In the forearm of a small robot arm, this piece joins the elbow's servo bracket to the fork of the wrist. Measure from the elbow axis, along the forearm's centre line.

The fork's web is square to that line, 48 mm from the axis. It takes four M3 screws, evenly spaced on a 14 mm circle about the line, one of them straight toward the servo bracket's floor, with heads 2.4 mm high on your side. The servo bracket's flat floor runs parallel to the line, 13 mm from it. Three M3 standoffs in the floor, 4.2 mm across and 1 mm proud, stand 8 mm along at 7 mm to either side, and 31 mm along at 5 mm to the side away from the elbow servo's horn. The servo bracket itself reaches 39 mm along.

With a drive stalled, the piece is bent by up to 2 N m about the elbow's direction. Keep within 30 mm of width. One per arm, 1,000 a year.

Two flat faces at right angles call for one bend: 2 mm 5052-H32, laser-cut and folded to an inside radius of 2 mm.

The long leg is 28 mm wide and lies against the servo bracket's floor. The worst section is at the single standoff, where 23.5 mm of width remains: 6 × 2000 / (23.5 × 2²) = 128 MPa, against a yield of about 190. At 1.5 mm thick it would reach 227 MPa and stay bent.

The standoff holes are 4.5 mm, so the proud barrels enter them and locate the leg. The leg runs 14 mm past the elbow axis and ends in a full radius.

The foot carries the fork on four 3.4 mm holes round an 8 mm eye. Its screw heads stay 4.6 mm clear of the servo bracket. The foot hole nearest the bend is drilled after bending, since folding would pull it out of round.

The model, in build123d:

```python
"""L bracket. The foot lies on z = 0, against the fork's web; z runs back toward the elbow, whose axis is at z = 48, and +y is the side of the elbow servo's horn."""

from build123d import *

SHEET = 2  # 5052-H32
BEND_R = 2
CLEAR_M3 = 3.4
CLINCH_PASS = 4.5
SERVO_MID = 10  # from the output to the middle of the case
HORN_PCD, HORN_EYE = 14, 8
HORN_HOLES = [(HORN_PCD / 2, 0), (0, HORN_PCD / 2), (-HORN_PCD / 2, 0), (0, -HORN_PCD / 2)]
U_STRIP = 25
L_REACH, L_WIDE = 48, 28
BRACKET_AXIS = 13
GRID, CLINCH_AT, PASS_AT, STAY_AT = 14, (5, 0), (-2, 3), (21, 5)  # two squares of holes in the floor, and one more for the L bracket
CLINCH_GRID, PASS_GRID = ([(x + i * GRID / 2, y + j * GRID / 2) for i in (-1, 1) for j in (-1, 1)] for x, y in (CLINCH_AT, PASS_AT))
L_GRID = [*CLINCH_GRID[:2], STAY_AT]
L_HOLES = [(-y, L_REACH - SERVO_MID - x) for x, y in L_GRID]  # the same, as y and z of the L bracket


def holes(places, d):
    """Discs for round holes, as a sketch of their own that the caller subtracts or adds."""
    with BuildSketch(mode=Mode.PRIVATE) as pattern:
        with Locations(*places):
            Circle(d / 2)
    return pattern.sketch


def folded(points):
    """Section of a bent strip: the points run along one face, and the metal lies to their left."""
    path = [Vector(p) for p in points]
    ways = [(b - a).normalized() for a, b in zip(path, path[1:])]
    left = [Vector(-w.Y, w.X) for w in ways]
    turns = [(a + b) * SHEET / (1 + a.dot(b)) for a, b in zip(left, left[1:])]
    other = [p + shift for p, shift in zip(path, [left[0] * SHEET, *turns, left[-1] * SHEET])]
    with BuildSketch(mode=Mode.PRIVATE) as section:
        Polygon(*path, *other[::-1], align=None)
        for k, (a, b) in enumerate(zip(ways, ways[1:]), 1):
            inner, outer = (other[k], path[k]) if a.cross(b).Z > 0 else (path[k], other[k])
            fillet(section.vertices().sort_by_distance(inner)[0], BEND_R)
            fillet(section.vertices().sort_by_distance(outer)[0], BEND_R + SHEET)
    return section.sketch


back = BRACKET_AXIS + SHEET
with BuildPart() as bracket:
    with BuildSketch(Plane.XZ) as section:
        add(folded([(-U_STRIP / 2, 0), (back, 0), (back, L_REACH + L_WIDE / 2)]))
    extrude(section.sketch, amount=L_WIDE / 2, both=True)
    with BuildSketch(Plane.YZ) as leg:
        Rectangle(L_WIDE, L_REACH, align=(Align.CENTER, Align.MIN))
        with Locations((0, L_REACH)):
            Circle(L_WIDE / 2)
        add(holes(L_HOLES, CLINCH_PASS), mode=Mode.SUBTRACT)
    extrude(leg.sketch, amount=U_STRIP, both=True, mode=Mode.INTERSECT)
    with BuildSketch() as foot:
        Circle(HORN_EYE / 2)
        add(holes(HORN_HOLES, CLEAR_M3))
    extrude(foot.sketch, amount=SHEET, mode=Mode.SUBTRACT)

result = bracket.part
```
